The carrier holds a round sensor board over a magnet that turns on a motor shaft's end. It stands on the floor of a steel shield, which is flat to 52.4 mm across inside an upturned rim; heights are from that face, on the shaft's axis. A 20 mm hole in the aluminium below, from −3.3 to −0.8, runs true to the shaft's bearing, and the shield's own hole is 20.5 mm. M3 threads lie at (0, ±22). A hexagonal hub, 13.9 mm over its corners, turns in the middle at up to 5000 rpm, with the magnet's face at 2.4. The board is 35 mm across, is held by two M2 screws on a 29 mm circle at 135° and 315°, and needs its underside at 4.8. The chamber reaches 100 °C; 50,000 are made a year.

Sensor and magnet must share an axis, so the carrier centres itself in the hole that runs true to the bearing, not by its screws. Its pilot is 19.85 mm and enters that hole by 1.6 mm. A 16.6 mm bore leaves 1.4 mm round the hub's corners.

PBT with 30% glass stands 100 °C, doesn't disturb the magnet's field, and can be moulded to final size. The floor is 1.6 mm thick, and a round wall carries the board's edge on a ledge at 4.8 mm, which leaves 2.4 mm above the magnet for the sensor chip. A lip 1 mm high holds the board with about 0.1 mm of play all round.

Two posts, 5.6 mm across, have 3 mm holes for threaded inserts, since M2 screws would soon strip plastic. Two ears, 7.6 mm wide, take the M3 screws. Everything opens along the axis, with about 1° of draft on the walls and posts, so the mould needs no slides.

The model, in build123d:

```python
"""Encoder carrier. The shield's face, from which the brief counts heights, lies at z = 77.8 (CARRIER_Z)."""

import math
from build123d import *

LEAD = 0.5  # the pilot's lead-in, and how far the posts run into the floor
WEB_Z = (74.5, 77)
HUB_HOLE_D = 20
CARRIER_CIRCLE = 44
CARRIER_ANGLES = (90, 270)
SHIELD_T = 0.8
CARRIER_Z, CARRIER_T, CARRIER_OD, CARRIER_BORE, EAR_W = WEB_Z[1] + SHIELD_T, 1.6, 37.4, 16.6, 7.6
CARRIER_PILOT_D, CARRIER_PILOT_Z = HUB_HOLE_D - 0.15, 75.4  # centres the sensor on the rear bearing
CARRIER_LEDGE_D, CARRIER_LIP = 33.8, 1
ENCODER_D = 35
ENCODER_Z = 82.6
POST_CIRCLE, POST_ANGLES, POST_D = 29, (135, 315), 5.6
MOULD_DRAFT = 1
INSERT_D = 3
CLEAR = {2: 2.2, 2.5: 2.9, 3: 3.4, 4: 4.5}


def tan(degrees):
    return math.tan(math.radians(degrees))


def turned(point, degrees):
    c, s = math.cos(math.radians(degrees)), math.sin(math.radians(degrees))
    return (point[0] * c - point[1] * s, point[0] * s + point[1] * c, *point[2:])


def on_circle(d, angles):
    return [turned((d / 2, 0), a) for a in angles]


CARRIER_SCREWS = on_circle(CARRIER_CIRCLE, CARRIER_ANGLES)
POSTS = on_circle(POST_CIRCLE, POST_ANGLES)


def rounded(before, corner, after):
    """Start, middle, end and centre of the arc that rounds a corner (x, y, radius)."""
    at = Vector(*corner[:2])
    u, v = ((Vector(*p[:2]) - at).normalized() for p in (before, after))
    half, middle = math.radians(u.get_angle(v)) / 2, (u + v).normalized()
    leg, centre = corner[2] / math.tan(half), at + middle * (corner[2] / math.sin(half))
    return at + u * leg, centre - middle * corner[2], at + v * leg, centre


def figure(corners, plane=Plane.XY):
    """A polygon; a third number rounds that corner."""
    turns = [rounded(corners[k - 1], c, corners[(k + 1) % len(corners)])[:3] if len(c) > 2 else (Vector(*c),) for k, c in enumerate(corners)]
    edges = []
    for before, turn in zip(turns[-1:] + turns, turns):
        edges.append(Edge.make_line(before[-1], turn[0]))
        if len(turn) > 1:
            edges.append(Edge.make_three_point_arc(*turn))
    face = Face(Wire(edges))
    return plane * (face if face.normal_at().Z > 0 else -face)


def lathe(corners):
    """A half section (radius, z), to be revolved about z."""
    return figure(corners, Plane.XZ)


lean, pilot, floor, top = tan(MOULD_DRAFT), CARRIER_PILOT_D / 2, CARRIER_Z + CARRIER_T, ENCODER_Z + CARRIER_LIP
with BuildPart() as carrier:
    revolve(lathe([
        (CARRIER_BORE / 2, CARRIER_PILOT_Z), (pilot - LEAD, CARRIER_PILOT_Z), (pilot - 0.03, CARRIER_PILOT_Z + LEAD), (pilot, CARRIER_Z),
        (CARRIER_OD / 2 + (top - CARRIER_Z) * lean, CARRIER_Z), (CARRIER_OD / 2, top),
        (ENCODER_D / 2 + 0.2, top), (ENCODER_D / 2 + 0.1, ENCODER_Z), (CARRIER_LEDGE_D / 2, ENCODER_Z),
        (CARRIER_LEDGE_D / 2 - (ENCODER_Z - floor) * lean, floor, 0.8), (CARRIER_BORE / 2 + (floor - CARRIER_PILOT_Z) * lean, floor, 0.8)]), Axis.Z)
    with BuildSketch(Plane.XY.offset(CARRIER_Z)):
        SlotCenterPoint((0, 0), CARRIER_SCREWS[0], EAR_W)
        Circle(CARRIER_LEDGE_D / 2, mode=Mode.SUBTRACT)
    extrude(amount=CARRIER_T)
    with BuildSketch(Plane.XY.offset(ENCODER_Z)):
        with Locations(*POSTS):
            Circle(POST_D / 2)
    extrude(amount=floor - LEAD - ENCODER_Z, taper=-MOULD_DRAFT)
    with Locations(*[(*p, ENCODER_Z) for p in POSTS]):
        Hole(INSERT_D / 2, ENCODER_Z - CARRIER_Z)
    with Locations(*[(*p, floor) for p in CARRIER_SCREWS]):
        Hole(CLEAR[3] / 2, CARRIER_T)

result = carrier.part
```
